Both legs of a seated-or-standing toy robot turn on one hip line. This piece carries them in the pelvis.

Sideways distances are from the robot's middle, the others from the hip line.

- Thighs: inner face at 17.7 mm, bore 4.8 mm. Two opposite lugs, 44 degrees wide, 2 mm high, between radii 2.95 and 5.65 mm, point straight up and down when standing. Range: 15 degrees back to 100 forward.
- Retaining washer: seats at 22.3 mm, must not turn, has flats 3.7 mm apart and takes a 2 mm screw.
- Pelvis walls: from 10.5 to 12.2 mm, with openings 9.5 mm fore and aft by 8.1 mm high.
- Torso front: two tapered bosses, 4.2 mm across, 4.6 mm to each side and 3 mm below the line.
- Battery: ends 0.9 mm behind the line and needs 0.5 mm of play. The torso's back clamps at 4.7 mm.
- Pelvis floor: rises toward the back and the sides. At 4.7 mm behind the line and 10.2 mm to each side, it is 5.7 mm below the line.
- Load: 20 N on a foot, up to 57 mm from the line, any direction, legs down or raised.
- 50,000 a year.

With two separate hip stubs, a leg pushed sideways would load the pelvis wall with 20 N x 57 mm = 1.14 N m. I tie both sides with a bar behind the battery instead. It is 3.3 mm thick, all that battery and back leave, and 7.8 mm high at its ends: 34 MPa. With a leg raised forward it would see 80 MPa there, unless the pelvis shares the load; that needs testing.

With square corners the bar would foul the pelvis floor: its two lower back corners would reach 6.0 mm below the line, 0.3 mm too far, and keep the torso's back from closing. So both lower corners are bevelled, from nothing at 5 mm from the middle to 0.6 mm at the bar's end. They reach 5.5 mm below the line and clear the floor by 0.2 mm.

At each end is a drum 14.6 mm across, keyed in the pelvis opening. Its face is sunk 0.2 mm inside the rim, so the thigh rubs on the rim alone. Two tracks of 115 + 44 = 159 degrees take the lugs and end as the stops. Each lug presses with 1.14 / (2 x 4.3 mm) = 133 N, about 27 MPa on the contact.

A 4.6 mm spigot carries the thigh, with flats 3.6 mm apart for the washer and a pilot hole.

One ABS moulding, drawn fore and aft, with a slide at each end for the drum's face.

The model, in build123d:

```python
"""Hip axle. Both drums are one moulding. A bar behind the cell ties them, and takes the moment when the legs are spread or squeezed.

Heights count from the ground, so the hip line lies at z = 51. The front is toward -y, and a depth counts that way from the hip line.
"""

import math
from build123d import *

DRAFT = 1.0
CORE_DRAFT = 0.7
BOSS_D = 4.6
PILOT_D = 1.6
PLAY = 0.1
TIGHT = 0.03
CORD = 1.5
RINGS = {"neck": (14, 0.25), "shoulder": (6, 0.35), "lift": (4, 0.35), "swivel": (2, 0.35), "elbow": (4, 0.3), "hip": (5, 0.35), "knee": (6, 0.35)}
ROOM = {name: CORD - squeeze for name, (_, squeeze) in RINGS.items()}
PELVIS_X = 10.5
PELVIS_SCREW = (4.6, 48)
PELVIS_BOSS_D = 4.2
CELL = (20, 10, 27)
CELL_AT = 9.5
CELL_PLAY = 0.5
SHIELD_T = 0.4
BEHIND_CELL = CELL[1] - CELL_AT + SHIELD_T + CELL_PLAY
LEG_X = 20
HIP_Z = 51
DRUM_R, DRUM_X = 7.3, (12.3, 17.7)
DRUM_KEY, HIP_BAR_Z, SPIGOT_R, SPIGOT_END, SPIGOT_FLATS = (9.4, 8), (44.9, HIP_Z + DRUM_R), BOSS_D / 2, 22.3, 3.6
HIP_BAR_Y = (BEHIND_CELL, DRUM_KEY[0] / 2)
HIP_BEVEL = (5, 0.6)  # of the bar's lower corners: where it starts from the middle, and its height at the bar's end
TRACK_R = (2.7, 5.9)
HIP_LUG_ARC = 44
HIP_WASHER_AT = ROOM["hip"]
HIP = (-15, 100)
REAR = Rot(0, 0, 180)
TO_FRONT = Rot(90, 0, 0)  # turns +z to -y
OUTWARD = Rot(0, 90, 0)  # turns +z to +x


def across(depth):
    """The sketch plane at that depth: its x and y are the piece's x and z."""
    return Plane.XZ.offset(depth)


def both(*solids):
    return [s for solid in solids for s in (solid, solid.mirror(Plane.YZ))]


def post(x, z, d, near, far, draft=CORE_DRAFT):
    """A boss, peg or hole from depth near to far, d across at near; a negative draft narrows it."""
    grown = (far - near) * math.tan(math.radians(draft))
    start = Plane((x, -near, z), x_dir=(0.6, 0, 0.8), z_dir=(0, -1, 0))
    return Solid.make_cone(d / 2, d / 2 + grown, far - near, start) if draft else Solid.make_cylinder(d / 2, far - near, start)


def drafted(sketch, near, far, draft):
    """A sketch drawn out from depth near to far, widening by the draft."""
    face = across(near) * sketch.face()
    return Solid.extrude_taper(face, (0, near - far, 0), -draft) if draft else Solid.extrude(face, (0, near - far, 0))


def wedge(points, near, far, draft=CORE_DRAFT):
    with BuildSketch() as sketch:
        Polygon(*points, align=None)
    return drafted(sketch.sketch, near, far, draft)


def rib(x0, x1, z0, z1, near, far, draft=CORE_DRAFT):
    return wedge([(x0, z0), (x1, z0), (x1, z1), (x0, z1)], near, far, draft)


def turned(*profile):
    """A body of revolution about z, from (radius, z) points that start and end on the axis."""
    with BuildPart() as body:
        with BuildSketch(Plane.XZ):
            Polygon(*profile, align=None)
        revolve(axis=Axis.Z)
    return body.solid()


def rod(r, z0, z1):
    return Solid.make_cylinder(r, z1 - z0, Plane.XY.offset(z0))


def pilot(x, z, near, length):
    """A tapping screw's hole, with its lead-in."""
    return Pos(x, -near, z) * TO_FRONT * turned((0, -0.1), (PILOT_D / 2 + 0.35, -0.1), (PILOT_D / 2, 0.35), (PILOT_D / 2 - 0.07, length), (0, length))


def keyed(wide, deep, z0, z1):
    return rib(-wide / 2, wide / 2, z0, z1, 0, deep / 2, -CORE_DRAFT).fuse(REAR * rib(-wide / 2, wide / 2, z0, z1, 0, deep / 2, -CORE_DRAFT))


def pelvis_boss(near, far, tight=0.0):
    """A stretch of the tapered boss that the hip axle is pushed on to."""
    return post(*PELVIS_SCREW, PELVIS_BOSS_D - tight + 2 * (near + HIP_BAR_Y[1]) * math.tan(math.radians(CORE_DRAFT)), near, far)


def track_sectors(inner, outer, start, arc):
    """Two opposite sectors round the hip, from that many degrees ahead of plumb."""
    with BuildSketch() as sectors:
        with PolarLocations(0, 2, start_angle=-90 - start - arc):
            Circle(outer, arc_size=arc, align=None)
        Circle(inner, mode=Mode.SUBTRACT)
    return sectors.sketch


def hip_drum():
    """The left one, built along x from the robot's middle, with its key in the pelvis' wall. The thigh rubs on its rim alone, and the thigh's two lugs run in its two tracks."""
    (back, face), (wide, high) = DRUM_X, DRUM_KEY
    sunk, tracks = face - 2 * PLAY, track_sectors(*TRACK_R, HIP[0] - HIP_LUG_ARC / 2, HIP[1] - HIP[0] + HIP_LUG_ARC)
    with BuildPart() as drum:
        add(OUTWARD * turned((0, back), (DRUM_R, back), (DRUM_R - 0.08, face), (0, face)))
        fillet(drum.faces().sort_by(Axis.X)[-1].edges(), 0.5)
        add(Pos(back + 10, 0, 0) * keyed(20, 20, -10, 10), mode=Mode.INTERSECT)  # draft on its back
        add(OUTWARD * rod(TRACK_R[1], sunk, face), mode=Mode.SUBTRACT)
        extrude(Plane.YZ.offset(face) * tracks, amount=3, dir=(-1, 0, 0), mode=Mode.SUBTRACT)
        add(OUTWARD * turned((0, sunk), (SPIGOT_R, sunk), (SPIGOT_R - 0.05, SPIGOT_END - 0.2), (SPIGOT_R - 0.25, SPIGOT_END), (0, SPIGOT_END)))
        add([rib(LEG_X + HIP_WASHER_AT - 0.1, 30, side * SPIGOT_FLATS / 2, side * 5, -5, 5, 0) for side in (1, -1)], mode=Mode.SUBTRACT)
        add(Pos(PELVIS_X + 1.5, 0, 0) * keyed(3, wide, -high / 2, high / 2))
        add(Pos(SPIGOT_END, 0, 0) * Rot(0, 0, -90) * pilot(0, 0, 0, 9.5), mode=Mode.SUBTRACT)
    return drum.part


def hip_bar_holes():
    return both(pelvis_boss(-HIP_BAR_Y[1] - 1, 0, TIGHT))


(near, far), high = HIP_BAR_Y, DRUM_KEY[1]
end, (low, top), (start, rise) = PELVIS_X - 2 * PLAY, HIP_BAR_Z, HIP_BEVEL
with BuildPart() as axle:
    add(Pos(0, 0, HIP_Z) * hip_drum())
    mirror(about=Plane.YZ)
    add(REAR * wedge([(-end, low + rise), (-start, low), (start, low), (end, low + rise), (end, top), (-end, top)], near, far, -DRAFT))  # bevelled to clear the pelvis floor
    add(REAR * rib(-PELVIS_X - 1, PELVIS_X + 1, HIP_Z - high / 2 + PLAY, HIP_Z + high / 2 - PLAY, near, far, -DRAFT))
    add(hip_bar_holes(), mode=Mode.SUBTRACT)

result = axle.part
```
